A small fan motor needs a tube that holds its two ball bearings in line and carries the stator. Heights are measured along the shaft from the fan's outlet face.

- Bearings: 7 mm outside, 3 mm wide, at z = 2.2 to 5.2 and z = 15.5 to 18.5. A preload of about 2 N pushes their outer rings toward each other. They are fixed with retaining compound.
- The shaft is 2.99 mm across and runs at 16,000 rpm.
- A plastic motor base surrounds the tube up to z = 5 and must hold it endways.
- A circuit board with an 8.7 mm bore rests on the tube at z = 6.2; above it sits a stator with an 8.55 mm bore.
- The rotor's boss can come down to z = 19.0.
- Quantity: 100,000 a year.

Two accurate seats and several steps on one axis make this a turned part. Brass C360 cuts quickly on an automatic lathe and does not rust.

The seats are 7.02 mm across, which leaves a thin film of retaining compound round a 7 mm ring. Between them the bore narrows to 6.2 mm. The two shoulders, at z = 5.2 and 15.5, take the preload through the outer rings.

Outside, the tube is 8.5 mm across for the stator, with a wall of 0.74 mm over the seats. Below z = 6.2 it widens to 9.4 mm, so the board rests on a ledge 0.35 mm wide. A groove 1.1 mm wide and 0.4 mm deep fills with plastic when the base is moulded round the tube, and locks it endways. Chamfers of 0.2 mm lead the bearings in.

The tube ends at z = 19, so an inward push on the rotor lands on brass.

The part in CadQuery (millimetres):

```python
"""Bearing tube."""

import cadquery as cq

TUBE_Z = 2.2
BEARING_W = 3
BEARING_Z = (TUBE_Z, 15.5)
TUBE_TOP, TUBE_D, TUBE_FOOT_D, TUBE_BORE, SEAT_D, TUBE_CHAMFER = 19, 8.5, 9.4, 6.2, 7.02, 0.2
TUBE_GROOVE_D, TUBE_GROOVE_Z, TUBE_GROOVE_W = 8.6, 3, 1.1
BOARD_Z = 6.2

r, foot, seat, bore = TUBE_D / 2, TUBE_FOOT_D / 2, SEAT_D / 2, TUBE_BORE / 2
shoulder = BEARING_Z[0] + BEARING_W
tube = (
    cq.Workplane("XZ")
    .polyline([(seat, TUBE_Z), (foot, TUBE_Z), (foot, BOARD_Z), (r, BOARD_Z), (r, TUBE_TOP), (seat, TUBE_TOP),
               (seat, BEARING_Z[1]), (bore, BEARING_Z[1]), (bore, shoulder), (seat, shoulder)])
    .close()
    .revolve(360, (0, 0, 0), (0, 1, 0))
    .faces("<Z or >Z").edges().chamfer(TUBE_CHAMFER)
)
groove = (
    cq.Workplane("XY", origin=(0, 0, TUBE_GROOVE_Z))
    .circle(foot + 1)
    .circle(TUBE_GROOVE_D / 2)
    .extrude(TUBE_GROOVE_W)
)

result = tube.cut(groove)
```
